The sliding square tube of a handling module needs its rear end closed and joined to the flat carrier behind it. Taking the tube's axis and rear end as datum, the tube offers a seat 86.8 mm square with 3 mm corner radii, 8.5 mm deep, and countersunk M2 holes in both side walls, 3 mm from the end at heights of −31, 0 and +31 mm; the carrier's face lies on the rear end and brings M4 screws on a 50 mm square, which reach 6 mm past it. The joint passes 90 N along the axis either way and 2.2 N·m from the weight of the laden tube, dry and indoors, in 20 modules a year.

A plug that fits inside the tube closes it and gives both sets of screws metal to hold. I make it 86.7 mm square, 0.05 mm smaller than the seat on each side, so it slips in by hand. Over the 7.5 mm of straight edge that play would let the tube tip by 0.1 / 7.5 = 0.013 rad, or 0.8°, so it is the countersunk screws, the outer ones 62 mm apart, that hold the tube square. The corners take the seat's 3 mm radius, and a 0.5 mm chamfer leads it in.

Thickness is 8 mm. The M4 screws use 6 mm of that, and the seat's 8.5 mm keeps the plate off its floor, so it can sit flush with the tube's end. M4 threads run right through.

Six M2 threads, 7 mm deep, are cut in the two side edges. Shared between them, the 90 N comes to 15 N a screw, and the weight adds 2,200 / 62 / 2 = 18 N to the outer ones. The piece is milled from 6061-T6 plate and anodised.

The part in CadQuery (millimetres):

```python
"""End plate."""

import cadquery as cq

PITCH = {2: 0.4}
TAP_DRILL = {2: 1.6}
RUN_OUT = 3  # pitches of core hole under a blind thread
LEAD_IN = 0.5
TUBE_SCREW_X, TUBE_SCREW_Z, TUBE_THREAD = 3, [-31, 0, 31], 7
TUBE_SEAT = 86.8
TUBE_SEAT_R = 3
END_PLATE, END_PLATE_T = TUBE_SEAT - 0.1, 8
END_PLATE_SCREWS = [(i * 25, k * 25) for i in (-1, 1) for k in (-1, 1)]


def core_depth(size, depth):
    return depth + RUN_OUT * PITCH[size]


plate = (
    cq.Workplane("YZ")
    .rect(END_PLATE, END_PLATE)
    .extrude(END_PLATE_T)
    .edges("|X")
    .fillet(TUBE_SEAT_R)
    .faces(">X")
    .edges()
    .chamfer(LEAD_IN)
    .copyWorkplane(cq.Workplane("YZ", origin=(END_PLATE_T, 0, 0)))
    .pushPoints(END_PLATE_SCREWS)
    .hole(4)
)

for side in (-1, 1):
    edge = cq.Workplane(
        cq.Plane(origin=(TUBE_SCREW_X, side * END_PLATE / 2, 0), xDir=(1, 0, 0), normal=(0, side, 0))
    )
    screws = [(0, z) for z in TUBE_SCREW_Z]
    plate = plate.copyWorkplane(edge).pushPoints(screws).hole(2, TUBE_THREAD)
    plate = plate.copyWorkplane(edge).pushPoints(screws).hole(TAP_DRILL[2], core_depth(2, TUBE_THREAD))

result = plate
```
